The foot carries a sprue picker on the platen of a moulding press and lets its column turn by hand. Datum: the swivel axis on the platen's face, x to the rear, z up.

- Platen: M10 holes at x = -106, -48 and -18, y = ±70.
- Above: a steel disc, 168 mm across, turns on the foot at z = 117.
- A 60 mm steel spigot hangs from the disc and ends at z = 67.5. A washer 72 mm across and 6 thick is screwed under it and must leave 0.5 mm of float.
- An M12 clamping screw comes in along y from the +y side at z = 88 and bears on the spigot.
- A 6 mm index pin drops 6 mm deep at radius 73, towards -x and -y.
- A name plate goes on the -y side, with M3 screws 68 x 48 apart, centred at z = 66.
- Load: 380 N down and 140 N m of tilt in any direction. Oil mist.
- 500 a year.

The foot needs stiffness and a good plain bearing more than strength: 140 N m over screw rows 140 mm apart is only 1,000 N a row. Grey iron does both jobs, since the greased spigot can run straight in it. Sand casting suits 500 a year.

A hollow riser, 116 x 104 with 12 mm walls, joins the base to a 168 mm flange that supports the whole disc. One core forms the cavity from below and runs on up through the bore. The cavity ends at z = 65.5, and a seat for the washer is machined on to 68. That leaves 49 mm of bore for the spigot, the 0.5 mm of float over the washer, and 22 mm of solid iron for the M12 thread.

The base is 17 mm thick. Long slots milled from each side make flat washer seats at z = 14, and they reach the screws that stand under the flange. The top and underside carry 2.5 mm of machining stock.

The part in FreeCAD (millimetres):

```python
"""Foot."""

import math

import FreeCAD as App
import Part
from FreeCAD import Vector

PY = Vector(0, 1, 0)
NY = Vector(0, -1, 0)
PZ = Vector(0, 0, 1)
NZ = Vector(0, 0, -1)
M3_PITCH = 0.5
LEAD = 0.5  # lead-in chamfer of seats
DRAFT = 1.2  # of all sand castings
LEAN = math.tan(math.radians(DRAFT))

FOOT_FRONT, FOOT_REAR, FOOT_W, FOOT_T, FOOT_R = -118, 60, 164, 17, 12
FOOT_CLIP = (16, 48)  # where the clipped rear corners begin in x and end in y
FOOT_BOLTS = [(x, y) for y in (-70, 70) for x in (-106, -48, -18)]  # M10 into the platen
FOOT_SEAT_Z, FOOT_SEAT = 14, (-128, -6, 16, 58)  # washer seats: from and to in x, cutter, inner edge
RISER, RISER_R, RISER_WALL = (116, 104), 16, 12  # wall
FLANGE_D, FOOT_FLANGE_Z, FOOT_TOP = 168, 105, 117
STOCK = 2.5  # machining stock on large cast faces
BLEND = 4
SPIGOT_D = 60
SPIGOT_END = 68
SPIGOT_WASHER = (72, 6)
INDEX_R = 73
INDEX_PIN = 6
LEVER_Z = 88
PLATE_Z = 66
PLATE_SCREWS = [(x, z) for x in (-34, 34) for z in (-24, 24)]


def rod(d, length, at, way):
    return Part.makeCylinder(d / 2, length, Vector(*at), way)


def prism(points, radius, z, height):
    """An upright prism, its corners round except those on the parting y = 0."""
    corners = [Vector(x, y, z) for x, y in points]
    body = Part.Face(Part.makePolygon(corners + corners[:1])).extrude(Vector(0, 0, height))
    edges = [e for e in body.Edges if e.BoundBox.ZLength > height / 2 and abs(e.CenterOfMass.y) > 1]
    return body.makeFillet(radius, edges)


def layer(points):
    """A section in y and z, drawn out along x."""
    corners = [Vector(-200, y, z) for y, z in points]
    return Part.Face(Part.makePolygon(corners + corners[:1])).extrude(Vector(400, 0, 0))


def post(size, radius, z, height, wall=0):
    """A rounded post with draft from the parting y = 0."""
    x, y = size[0] / 2 - wall, size[1] / 2 - wall
    lean = y * LEAN
    points = [(-x, 0), (-x + lean, -y), (x - lean, -y), (x, 0), (x - lean, y), (-x + lean, y)]
    return prism(points, radius, z, height)


def foot_core():
    core = post(RISER, 8, -STOCK, SPIGOT_END, RISER_WALL)
    top = SPIGOT_END - STOCK
    return core.makeFillet(BLEND - 1, [e for e in core.Edges if e.CenterOfMass.z > top - 0.01])


def foot_casting():
    half, lean = FOOT_W / 2, FOOT_W / 2 * LEAN
    plate = prism([(FOOT_FRONT, 0), (FOOT_FRONT + lean, -half), (FOOT_CLIP[0], -half), (FOOT_REAR + 4, -FOOT_CLIP[1]),
                   (FOOT_REAR + 4 + FOOT_CLIP[1] * LEAN, 0), (FOOT_REAR + 4, FOOT_CLIP[1]), (FOOT_CLIP[0], half),
                   (FOOT_FRONT + lean, half)], FOOT_R, 0, FOOT_T)
    flange = rod(FLANGE_D, FOOT_TOP - FOOT_FLANGE_Z, (0, 0, FOOT_FLANGE_Z), PZ)

    # the plate's top and the flange's underside lean away from the parting y = 0
    end = half + 3
    plate = plate.common(layer([(-end, 0), (end, 0), (end, FOOT_T - end * LEAN), (0, FOOT_T), (-end, FOOT_T - end * LEAN)]))
    flange = flange.common(layer([(0, FOOT_FLANGE_Z), (end, FOOT_FLANGE_Z + end * LEAN), (end, FOOT_TOP),
                                  (-end, FOOT_TOP), (-end, FOOT_FLANGE_Z + end * LEAN)]))

    riser = post(RISER, RISER_R, FOOT_T / 2, FOOT_FLANGE_Z)
    foot = riser.fuse(plate).fuse(flange).removeSplitter()

    # where the riser meets the plate and the flange
    edges = [e for e in foot.Edges if e.BoundBox.ZLength < 2
             and all(abs(v.X) < RISER[0] / 2 + 0.1 and abs(v.Y) < RISER[1] / 2 + 0.1 for v in e.Vertexes)]
    return foot.makeFillet(BLEND - 1, edges)


def washer_seat(side):
    """The slot that a cutter leaves above the bolts of one side."""
    x0, x1, cutter, inner = FOOT_SEAT
    y, r = side * inner, cutter / 2
    low, mid, high = FOOT_SEAT_Z, FOOT_SEAT_Z + r, FOOT_SEAT_Z + cutter
    wire = Part.Wire([
        Part.LineSegment(Vector(x0, y, low), Vector(x1, y, low)).toShape(),
        Part.Arc(Vector(x1, y, low), Vector(x1 + r, y, mid), Vector(x1, y, high)).toShape(),
        Part.LineSegment(Vector(x1, y, high), Vector(x0, y, high)).toShape(),
        Part.Arc(Vector(x0, y, high), Vector(x0 - r, y, mid), Vector(x0, y, low)).toShape(),
    ])
    return Part.Face(wire).extrude(Vector(0, side * 40, 0))


cutters = [
    foot_core(),
    # spigot bore with its lead-in
    rod(SPIGOT_D, FOOT_TOP - SPIGOT_END, (0, 0, FOOT_TOP), NZ),
    Part.makeCone(SPIGOT_D / 2 + LEAD, SPIGOT_D / 2, LEAD, Vector(0, 0, FOOT_TOP), NZ),
    # index pin holes
    rod(INDEX_PIN + 0.2, 8, (-INDEX_R, 0, FOOT_TOP), NZ),
    rod(INDEX_PIN + 0.2, 8, (0, -INDEX_R, FOOT_TOP), NZ),
]
cutters += [rod(11, FOOT_T, (x, y, 0), PZ) for x, y in FOOT_BOLTS]
# recess for the spigot washer
cutters.append(rod(SPIGOT_WASHER[0] + 4, STOCK + 1, (0, 0, SPIGOT_END - STOCK - 1), PZ))
# M12 for the lever
cutters.append(rod(12, 24, (0, RISER[1] / 2, LEVER_Z), NY))
# M3 for the plate, with tap drill
for x, z in PLATE_SCREWS:
    mouth = (x, -RISER[1] / 2, PLATE_Z + z)
    cutters.append(rod(3, 6, mouth, PY))
    cutters.append(rod(3 - M3_PITCH, 6 + 2 * M3_PITCH, mouth, PY))
cutters += [washer_seat(s) for s in (-1, 1)]

foot = foot_casting()
for cutter in cutters:
    foot = foot.cut(cutter)

result = foot.removeSplitter()
Part.show(result)
```
